- Carries one of two rows of magnets on a servo motor's shaft and closes their magnetic circuit. Two identical pieces sit end to end.
- Datum: bore axis and rear face.
- Shaft: ground seat 16.025 mm, no key. The front piece's front face stops against a 19 mm shoulder, and the first 1.5 mm of the seat behind it is relieved for grinding.
- Magnets: eight, equally spaced, 9.8 wide, 8.5 long, flat underneath at 14 mm from the axis, glued. Their sides are 1.1 high and their crowns reach radius 16.75.
- Second piece: its magnets must lie 7.5° round from the first row's, to cancel cogging against a stator of twelve teeth.
- Both rows together: 17 mm long.
- Torque: 1.91 N m peak over the pair; 5000 rpm.
- Putty is added to the outer end faces for balancing.
- 20,000 a year.

The core is a short prism with the same section throughout, needed by the thousand and magnetic, so I press and sinter it from steel powder. The bore is then finished to 16 mm, which makes it 0.025 mm tight on the shaft. At about 80 MPa of pressure and friction of 0.1, 7 mm of contact holds 80 x 0.1 x π x 16²/2 x 7 = 23 N m, so no key is needed.

Each magnet has a flat seat 10 mm wide. Low ribs, about 0.5 mm high, stand between the seats and place the magnets with 0.1 mm of play a side.

The angle between the rows comes from the press tools. Two pips, 2.4 mm across and 0.8 high, stand on the front face. Two slightly larger pits in the back are turned by 7.5°. Pips in pits set the offset as the pieces go together, and one shape serves both places.

The model, in CadQuery:

```python
"""Rotor core."""

import math
import cadquery as cq

LEAD_IN = 0.4
SHEET, SHEETS = 0.5, 34
STACK = SHEET * SHEETS
CORE_BORE = 16
POLES, ROWS, ROW_OFFSET = 8, 2, 7.5
ROW_LENGTH = STACK / ROWS
CORE_D, MAGNET_SEAT, RIB_EDGE = 30.8, 14, 0.2
MAGNET_WIDTH = 9.8
MAGNET_PLAY = 0.2
PIP_D, PIP_HEIGHT, PIP_CIRCLE, PIP_PLAY, PIP_DRAFT = 2.4, 0.8, 22.6, 0.1, 10  # two pips of one core sit in two pits of the other, and set the rows' offset


def polar(radius, degrees):
    return radius * math.cos(math.radians(degrees)), radius * math.sin(math.radians(degrees))


def core_body():
    seats = (  # a ribbed seat for each magnet
        cq.Workplane("XY")
        .polarArray(MAGNET_SEAT + 4 / 2, 0, 360, POLES)
        .rect(4, MAGNET_WIDTH + MAGNET_PLAY)
        .extrude(ROW_LENGTH)
    )
    return (
        cq.Workplane("XY")
        .circle(CORE_D / 2)
        .extrude(ROW_LENGTH)
        .cut(seats)
        .edges("|Z")
        .filter(lambda e: abs(math.hypot(e.Center().x, e.Center().y) - CORE_D / 2) < 0.01)
        .fillet(RIB_EDGE)
    )


def core_blank():
    """With pips on its front face, and pits in its back that are turned by the rows' offset."""
    pips, pits = ([polar(PIP_CIRCLE / 2, angle + turn) for angle in (0, 180)] for turn in (0, ROW_OFFSET))
    pip_tool = (
        cq.Workplane("XY", origin=(0, 0, ROW_LENGTH))
        .pushPoints(pips)
        .circle(PIP_D / 2)
        .extrude(PIP_HEIGHT, taper=PIP_DRAFT)
    )
    pit_tool = (
        cq.Workplane("XY")
        .pushPoints(pits)
        .circle((PIP_D + PIP_PLAY) / 2)
        .extrude(PIP_HEIGHT + PIP_PLAY, taper=PIP_DRAFT)
    )
    return core_body().union(pip_tool).cut(pit_tool)


def make_rotor_core():
    bore = cq.Workplane("XY").circle(CORE_BORE / 2).extrude(ROW_LENGTH)
    return (
        core_blank()
        .cut(bore)
        .edges("%CIRCLE")
        .filter(lambda e: abs(e.radius() - CORE_BORE / 2) < 0.01 and e.Center().z > ROW_LENGTH / 2)
        .chamfer(LEAD_IN)
    )


result = make_rotor_core()
```
